Design a cover for a data socket in the side of a small drone. Crews open it in the field, sometimes with cold fingers, and must not lose it.

All sizes in mm, from the middle of the cover's outer face. Lengthwise is fore and aft.
- Socket opening: 16 × 7, corner radius 1.5, its centre 1.7 forward. Its 1° draft makes it 0.04 larger at the wall's inner face and 0.09 larger at the recess.
- Around it lies a recess 22.8 × 9.4 and 0.6 deep, centred on the datum. The wall behind the recess is 1.3 thick.
- At the forward end the recess continues as a fingernail gap, 5.2 wide and 2.4 long.
- A 2 mm hole, 9 aft of the datum, is free for a retainer. Behind it there are 8 mm of depth.
- Keep out dust in dry weather, −10 to 40 °C.
- Stay shut in flight; open without tools.
- Two per aircraft, 30,000 a year.

The cover has to seal, snap and bend aside, and one soft TPE moulding can do all three.

A flange of 22.6 × 9.2 × 0.6 mm fills the recess flush. The plug behind it is 0.2 mm larger than the nominal opening on each side, 16.4 × 7.4 mm, to grip and close the gap to dust. The opening's draft leaves an overlap of 0.16 to 0.18 mm. A soft moulding of this size can come out 0.1 mm smaller on each side, and then about 0.06 mm is left; a plug only 0.05 mm over would overlap by 0.01 to 0.03 mm and could come out loose. The last 0.6 mm, behind the wall, tapers to 16 × 7 mm, barbs included, or the square end would catch on the rim of the opening. The plug's inside is hollowed to walls of about 1 mm, which lets it yield. Two barbs, 6 mm long and 0.3 mm proud of the plug, catch behind the 1.3 mm wall on the long sides.

A small lip overhangs the forward end by 0.8 mm, above the fingernail gap.

The retainer is a 1.5 mm stem with a tapered 3 mm head that must be pulled through the 2 mm hole. The head alone gives no hold for that: it is only 1.6 mm long and jams about 0.7 mm into the 1.3 mm wall, so no tip shows inside to grip, and the stem is too soft to push it. So the stem runs on through the head as a pull tail 15 mm long. The tail bends aside in the 8 mm of depth, is gripped from inside, or with tweezers through the socket opening, and is cut off at the head afterwards. At 1.5 mm thick it still slips through the hole and has 1.8 mm² to take the pull; a tail no thicker than the head's 1.15 mm tip would have only 1.0 mm². The stem is 5.4 mm long, so the cover draws out by 4.1 mm. The plug needs only about 2.6 mm to come clear of the outer face, and then the cover swings aside.

The part in build123d (millimetres):

```python
"""Port door. A soft plug with a flange, two short barbs behind the wall, a lip for the fingernail, and a tether that it hangs and swings on.

The part's origin is the middle of its outer face, with x aft and z outward. The y and z of the constants are the aircraft's, aft and up; on_door() and tether shift them to that origin."""

import math
from build123d import *

DOOR, PORT = (110.6, 133.2, 30.9, 40.1), (112.2, 128.2, 32, 39)  # the door and the opening behind it: y from, y to, z from, z to
DOOR_FLANGE = 0.6
DOOR_DEPTH = 1.95
PLUG_GRIP = 0.2  # how far the plug stands over the nominal opening on each side
TETHER_Y, TETHER_D, TETHER_LENGTH, TETHER_HEAD, TETHER_TAIL = 130.9, 1.5, 6, 3, 15  # the tail pulls the head through its hole and is then cut off


def point(u, v, level, axis):
    return Vector(*{"x": (level, u, v), "y": (u, level, v), "z": (u, v, level)}[axis])


def outline(corners, level, axis="z", inset=0.0):
    """A closed wire across an axis through corners (u, v) or (u, v, radius), moved inward by inset."""
    flat = [Vector(c[0], c[1]) for c in corners]
    hand = math.copysign(1, sum(a.cross(b).Z for a, b in zip(flat, flat[1:] + flat[:1])))
    runs = []
    for k, here in enumerate(flat):
        come, go = (here - flat[k - 1]).normalized(), (flat[(k + 1) % len(flat)] - here).normalized()
        here += Vector(-come.Y - go.Y, come.X + go.X) * (hand * inset / (1 + come.dot(go)))
        run = [here]
        if len(corners[k]) > 2 and corners[k][2]:
            radius = max(corners[k][2] - inset * math.copysign(1, hand * come.cross(go).Z), 0.1)
            half = math.acos(come.dot(go)) / 2
            reach = radius * math.tan(half)
            run = [here - come * reach, here + (go - come).normalized() * radius * (1 / math.cos(half) - 1), here + go * reach]
        runs.append([point(p.X, p.Y, level, axis) for p in run])
    edges = []
    for run, following in zip(runs, runs[1:] + runs[:1]):
        if len(run) > 1:
            edges.append(Edge.make_three_point_arc(*run))
        edges.append(Edge.make_line(run[-1], following[0]))
    return Wire(edges)


def drawn(corners, start, end, axis="z", draft=0.0, inset=0.0):
    """The outline extruded from start to end, narrowing by the draft angle."""
    first = outline(corners, start, axis, inset)
    if not draft:
        return Solid.extrude(Face(first), point(0, 0, end - start, axis))
    return Solid.make_loft([first, outline(corners, end, axis, inset + abs(end - start) * math.tan(math.radians(draft)))], ruled=True)


def oblong(u0, u1, v0, v1, radius=0.0):
    return [(u0, v0, radius), (u1, v0, radius), (u1, v1, radius), (u0, v1, radius)]


def peg(at, d, start, end, axis="z", draft=0.0):
    """A round of diameter d at start that narrows toward end by the draft angle."""
    base = Plane(point(*at, start, axis), z_dir=point(0, 0, end - start, axis))
    length = abs(end - start)
    return Solid.make_cone(d / 2, d / 2 - length * math.tan(math.radians(draft)), length, base) if draft else Solid.make_cylinder(d / 2, length, base)


DOOR_Y, DOOR_Z = (DOOR[0] + DOOR[1]) / 2, (DOOR[2] + DOOR[3]) / 2


def on_door(y0, y1, z0, z1, radius):
    return oblong(y0 - DOOR_Y, y1 - DOOR_Y, z0 - DOOR_Z, z1 - DOOR_Z, radius)


middle, tether = (PORT[0] + PORT[1]) / 2, (TETHER_Y - DOOR_Y, 0)
with BuildPart() as door:
    add(drawn(on_door(*DOOR, 2), 0, -DOOR_FLANGE))
    add(drawn(on_door(*PORT, 1.5), -DOOR_FLANGE, -DOOR_DEPTH, inset=-PLUG_GRIP))
    add(drawn(on_door(*PORT, 1.5), -DOOR_DEPTH, -DOOR_DEPTH - 0.6, draft=18.4, inset=-PLUG_GRIP))  # its end tapers to the nominal opening
    add(drawn(on_door(middle - 3, middle + 3, PORT[2] - PLUG_GRIP - 0.3, PORT[3] + PLUG_GRIP + 0.3, 0), -DOOR_DEPTH, -DOOR_DEPTH - 0.6, draft=42))
    add(drawn(on_door(*PORT, 1.8), -DOOR_DEPTH - 0.6, -1, draft=2, inset=1.05 - PLUG_GRIP), mode=Mode.SUBTRACT)
    add(drawn(on_door(DOOR[0] - 0.8, DOOR[0] + 1.2, DOOR_Z - 2, DOOR_Z + 2, 0.6), -0.1, 0.6, draft=5))
    add([peg(tether, TETHER_D, -DOOR_FLANGE, -TETHER_LENGTH - 1.6 - TETHER_TAIL), peg(tether, TETHER_HEAD, -TETHER_LENGTH, -TETHER_LENGTH - 1.6, draft=30)])

result = door.part
```
